- Closes the data socket's hole in a hand gauge against dust and oil from the fingers while no cable is connected.
- Datum: outer face of the steel wall, at the hole's centre.
- Hole: 9.0 mm across, through a wall 2.4 mm thick.
- The socket's face lies 2.8 mm in from the datum and must not be pushed on.
- It has to stay in by itself, go in by thumb, and come out with finger and nail, many times over.
- No pressure and no immersion; oily hands, room temperature.
- Each gauge has one such hole: 4,000 a year.

Nothing but its own squeeze may hold the plug, so it is rubber: NBR, which stands oil, compression moulded.

The shank is 9.1 mm across, a light fit in the 9.0 mm hole. A ring of 9.5 mm around it does the gripping, squeezed by 0.25 mm a side. The ring lies 1.0 to 1.6 mm deep, inside the wall's thickness. The tip narrows to 8.4 mm to find the hole.

The shank is 2.4 mm long and ends 0.4 mm short of the socket. It is hollow, with a 1.1 mm wall, so the ring can give way as it goes in.

A head of 10.8 mm overlaps the hole by 0.9 mm all round and stops the plug at the wall. A fingernail lifts the plug by this soft rim. The rim's outer edge is rounded, and a small cone stands in the middle.

CAD program (FreeCAD, mm):

```python
"""Jack plug."""

import FreeCAD as App
import Part
from FreeCAD import Vector

BOX_WALL = 2.4
JACK_HOLE_D = 9
PLUG_D, PLUG_T, PLUG_NIB = 10.8, 1.2, (2.6, 1.1)

shank = JACK_HOLE_D + 0.1  # with a gripping ring
outside = [(shank - 0.7, -BOX_WALL), (shank + 0.4, -BOX_WALL + 0.8), (shank + 0.4, -BOX_WALL + 1.4), (shank, -BOX_WALL + 1.8), (shank, 0),
           (PLUG_D, 0), (PLUG_D, PLUG_T - 0.2), (PLUG_NIB[0] + 0.6, PLUG_T + 0.2), (0.8, PLUG_T + PLUG_NIB[1])]

points = [Vector(0, 0, -BOX_WALL)] + [Vector(d / 2, 0, z) for d, z in outside] + [Vector(0, 0, PLUG_T + PLUG_NIB[1])]
profile = Part.Face(Part.makePolygon(points + [points[0]]))
plug = profile.revolve(Vector(0, 0, 0), Vector(0, 0, 1), 360)

rim = [e for e in plug.Edges
       if isinstance(e.Curve, Part.Circle) and abs(e.Curve.Center.z - (PLUG_T - 0.2)) < 1e-6]
plug = plug.makeFillet(0.7, rim)

bore = Part.makeCylinder(shank / 2 - 1.1, BOX_WALL, Vector(0, 0, -BOX_WALL))

result = plug.cut(bore)
Part.show(result)
```
